We need a lid for the electronics end of a robot joint, used indoors. Datum: the housing's rear rim, mm rearward; x, y from the axis.

- Housing: outside 100, bore 96 × 1.5 deep, four M3 on PCD 89 from 45°.
- Drive board: 90 across, notched to radius 5.2 round the four screws, top at 4.7. Its transistors rise to 5.7 and shed heat through a 17 × 19 pad at (−7.5, 30), 2.5 thick, to be squeezed 0.5.
- Port board: top at 11.3, notched likewise, bored 32, and cut away beyond y = 0 from x = −19.5 to 22.
- Sockets, plugged from behind, ending near 15.5: power 5.2 × 10.2 at (−11.4, −25.2), (−5.9, −25.2); CAN 5.8 × 4.3 at (1.1, −28), (7.3, −28); EtherCAT 6 × 2.9 at (−27.8, −5.2), (−20.6, −5.2); auxiliary 4.3 × 5.8 at (22, −16.5), (22, −23.1).
- Light: 2 mm at (34.8, 7.3).
- Cable guard: flange 30, mouth 26, top at 5.4, to be held down.

Yearly number: 1,000.

The transistors decide the material: 6061-T6, turned from bar, then hollowed and pierced on the mill. A solid rib 18 mm wide comes down to 7.7, which squeezes the pad from 2.5 to 2.0 mm and leads the heat into the outer wall.

The outer face stands at 16, just beyond the sockets, and the roof is 2 mm thick. Three windows serve the four groups of sockets, with about 0.2 mm of clearance at the tightest corner. The power and CAN sockets share an L-shaped one.

A central sleeve, 30 mm outside and 26 mm inside, ends at 5.5. It traps the guard's flange with 0.1 mm to spare and continues its mouth.

Four bosses take the M3 screws, whose heads sink into 3.3 mm counterbores. The hollow's 3.5 mm corner radii let a 6 mm cutter clear it. A short spigot centres the cover in the housing.

The part in build123d (millimetres):

```python
"""Rear cover. z runs rearward along the axis, and the housing's rear rim lies at z = 52."""

from math import cos, radians, sin
from build123d import *

EDGE, LEAD = 0.3, 0.5  # broken edge, lead-in chamfer
SLIP = 0.03  # play of a plain pilot, off the shaft
CLEAR = {2: 2.4, 2.5: 2.7, 3: 3.4, 4: 4.5, 5: 5.5}
BARREL_D, SEAM_Z, REAR_Z = 100, 52, 68
DIAGONALS = [45 + 90 * k for k in range(4)]
BOARD_T = 1.6
TRACK_Z, TRACK_T, HEAD_T, HEAD_GAP = 42.1, 2, 0.9, 0.5
ENCODER_Z = TRACK_Z + TRACK_T + HEAD_GAP + HEAD_T
POST_H = 8
DRIVE_Z = ENCODER_Z + BOARD_T + POST_H
DRIVE_TOP = DRIVE_Z + BOARD_T
FET_SIZE, FET_COLUMNS, FET_ROWS = (6, 5, 1), (-2.5, -12.5), (23.5, 30, 36.5)  # high side, low side; U, V, W
PAD_T = 2.5
PAD_SQUEEZE = 0.5
PAD_AT = (sum(FET_COLUMNS) / 2, FET_ROWS[1])
COVER_PCD, COVER_CBORE, COVER_CBORE_DEPTH = 89, 6, 3.3
COVER_BORE, COVER_SLEEVE_D, COVER_SLEEVE_Z, COVER_CHAMFER = 26, 30, 57.5, 1
COVER_ROOM_D, COVER_T, COVER_FILLET, BOSS_R = 92, 2, 3.5, 4.5
SPIGOT_D, SPIGOT_Z, SEAM_GAP = 96, 50.5, 0.1
SINK_W, SINK_FROM = 18, 8
SINK_Z = DRIVE_TOP + FET_SIZE[2] + PAD_T - PAD_SQUEEZE
BATTERY_AT = (22, -16.5)
BLEEDER_AT = (22, -23.1)
ETHERCAT_AT = [(-27.8, -5.2), (-20.6, -5.2)]  # JST SH, 4 pins
LED_AT = (34.8, 7.3)
LED_D = 2
WINDOW_FILLET = 1.1
POWER_WINDOW = [(-14.4, -31), (10.7, -31), (10.7, -25), (-2.4, -25), (-2.4, -19.4), (-14.4, -19.4)]
AUX_WINDOW, ETHERCAT_WINDOW = (5.6, 13), (15.5, 4)
UP = (Align.CENTER, Align.CENTER, Align.MIN)
DOWN = (Align.CENTER, Align.CENTER, Align.MAX)


def polar(r, angle):
    return r * cos(radians(angle)), r * sin(radians(angle))


def circle_of(pcd, angles, turn=0):
    return [polar(pcd / 2, a + turn) for a in angles]


def middle(points):
    return tuple(sum(v) / len(points) for v in zip(*points))


def level(z, down=False):
    """A work plane across the axis; holes go into it from above, or from below."""
    return Plane((0, 0, z), (1, 0, 0), (0, 0, -1 if down else 1))


def chamfered(corners):
    """(diameter, z) points of a turned outline; a third number chamfers that corner."""
    points = []
    for k, (d, z, *size) in enumerate(corners):
        if not size:
            points.append((d, z))
            continue
        for other in (corners[k - 1], corners[(k + 1) % len(corners)]):
            way = Vector((other[0] - d) / 2, other[1] - z).normalized() * size[0]
            points.append((d + 2 * way.X, z + way.Y))
    return points


def half_section(corners):
    with BuildSketch(Plane.XZ) as section:
        with BuildLine():
            Polyline([(d / 2, z) for d, z in chamfered(corners)], close=True)
        make_face()
    return section.sketch


def drill(points, z, d, depth):
    """Holes from station z, toward the front if depth is positive."""
    with Locations([(x, y, z) for x, y in points]):
        Cylinder(d / 2, abs(depth), align=DOWN if depth > 0 else UP, mode=Mode.SUBTRACT)


COVER_HOLES = circle_of(COVER_PCD, DIAGONALS)
COVER = [
    (COVER_BORE, REAR_Z, EDGE), (BARREL_D, REAR_Z, COVER_CHAMFER), (BARREL_D, SEAM_Z + SEAM_GAP, EDGE), (SPIGOT_D - SLIP, SEAM_Z + SEAM_GAP),
    (SPIGOT_D - SLIP, SPIGOT_Z, LEAD), (COVER_PCD - 2 * BOSS_R - 2, SPIGOT_Z), (COVER_PCD - 2 * BOSS_R - 2, COVER_SLEEVE_Z), (COVER_BORE, COVER_SLEEVE_Z, EDGE)]


def cover_room(sleeve=True, sink=True):
    """The hollow of the cover between its screw bosses, round the sleeve and the transistors' rib."""
    with BuildSketch() as room:
        Circle(COVER_ROOM_D / 2)
        with PolarLocations(COVER_PCD / 2 + BOSS_R, len(DIAGONALS), DIAGONALS[0]):
            SlotCenterToCenter(2 * BOSS_R, 2 * BOSS_R, mode=Mode.SUBTRACT)
        if sleeve:
            Circle(COVER_SLEEVE_D / 2, mode=Mode.SUBTRACT)
        if sink:
            with Locations((PAD_AT[0], SINK_FROM)):
                Rectangle(SINK_W, COVER_ROOM_D, align=(Align.CENTER, Align.MIN), mode=Mode.SUBTRACT)
        offset(amount=-COVER_FILLET)
        offset(amount=COVER_FILLET)
    return room.sketch


def cover_windows():
    with BuildSketch() as windows:
        Polygon(*POWER_WINDOW, align=None)
        with Locations(middle([BATTERY_AT, BLEEDER_AT])):
            Rectangle(*AUX_WINDOW)
        with Locations(middle(ETHERCAT_AT)):
            Rectangle(*ETHERCAT_WINDOW)
        fillet(windows.vertices(), WINDOW_FILLET)
    return windows.sketch


with BuildPart() as cover:
    revolve(half_section(COVER), Axis.Z)
    with BuildSketch(level(SPIGOT_Z)):
        add(cover_room(sleeve=False, sink=False))
    extrude(amount=COVER_SLEEVE_Z - SPIGOT_Z, mode=Mode.SUBTRACT)
    with BuildSketch(level(COVER_SLEEVE_Z)):
        add(cover_room(sleeve=False, sink=False))
        Circle(COVER_SLEEVE_D / 2, mode=Mode.SUBTRACT)
    extrude(amount=SINK_Z - COVER_SLEEVE_Z, mode=Mode.SUBTRACT)
    with BuildSketch(level(SINK_Z)):
        add(cover_room())
    extrude(amount=REAR_Z - COVER_T - SINK_Z, mode=Mode.SUBTRACT)
    with BuildSketch(level(REAR_Z)):
        add(cover_windows())
    extrude(amount=-COVER_T, mode=Mode.SUBTRACT)
    drill([LED_AT], REAR_Z, LED_D, COVER_T)
    drill(COVER_HOLES, REAR_Z, CLEAR[3], REAR_Z - SPIGOT_Z)
    drill(COVER_HOLES, REAR_Z, COVER_CBORE, COVER_CBORE_DEPTH)

result = cover.part
```
